Rain and hose water must stay out of a fire robot's hull when its large lid is shut. A foam gasket does that, and this frame round the hatch is its seat.

Requirements (x forward from mid-wheelbase, y from the centre plane, z from the ground):
- Gasket: a 16 mm wide band, outer edges at x −660 and 588 and at y ±260, lying at z 434. It needs an even seat with no step.
- Below: side walls 5 mm thick, outer faces at y ±260, top edges at z 430; a tail plate whose top edge is at x −660.
- In front: the nose plate's upper edge, at x 590.
- Through the opening pass a battery of 520 × 300 mm and the drive units. These sit against the side walls, at y ±255, and are drawn 25 mm inward before they are lifted, so they then reach out to y ±230.
- The lid's weight rests elsewhere; only the gasket presses here.
- Mechanics reach over the edge.
- 60 a year.

I cut the whole frame from one 4 mm sheet of S235. Four strips would waste less, but they would put four welded joints under the gasket, each one a possible leak. The window that drops out, about 1,200 × 470 mm, is large enough to cut small pieces from.

The frame is 1,250 × 520 mm outside, flush with the walls that it is welded to. It is 25 mm wide all round. The gasket takes 16 mm of that, which leaves 7 to 9 mm inside it for an uneven glue line. The opening still reaches y ±235, so drive units drawn in to ±230 lift out with 5 mm to spare.

Since only foam presses on it, 4 mm is enough, with the side walls and the tail plate directly underneath and the nose plate welded along the front edge. The window's corners have a radius of 10 mm. The edges are broken by 0.4 mm, because arms lie on them during service.

The part in FreeCAD (millimetres):

```python
"""Hatch rim. Its underside is at z = 0 here, which is 430 above the ground; x and y are the robot's."""

import FreeCAD as App
import Part
from FreeCAD import Vector

HULL_Y = 260
PLATE_T = 4
EDGE_BREAK = 0.4  # on the cut edges that a hand meets; small pieces are tumbled instead
RIM_W = 25
HATCH_X0 = -660
HATCH_X1 = 590


def panel(x0, x1, y0, y1, t, r=0):
    box = Part.makeBox(x1 - x0, y1 - y0, t, Vector(x0, y0, 0))
    if r:
        box = box.makeFillet(r, [e for e in box.Edges if e.BoundBox.ZLength > t / 2])
    return box


def break_edges(sheet, t, size):
    """Chamfers the square edges along the outline and the windows of a sheet t thick."""
    return sheet.makeChamfer(size, [e for e in sheet.Edges if e.Length > 2 * t])


def hatch_frame(x1, width, t):
    plate = panel(HATCH_X0, x1, -HULL_Y, HULL_Y, t)
    window = panel(HATCH_X0 + width, x1 - width, width - HULL_Y, HULL_Y - width, t, 10)
    return plate.cut(window)


rim = hatch_frame(HATCH_X1, RIM_W, PLATE_T)
rim = break_edges(rim, PLATE_T, EDGE_BREAK)

result = rim
Part.show(result)
```
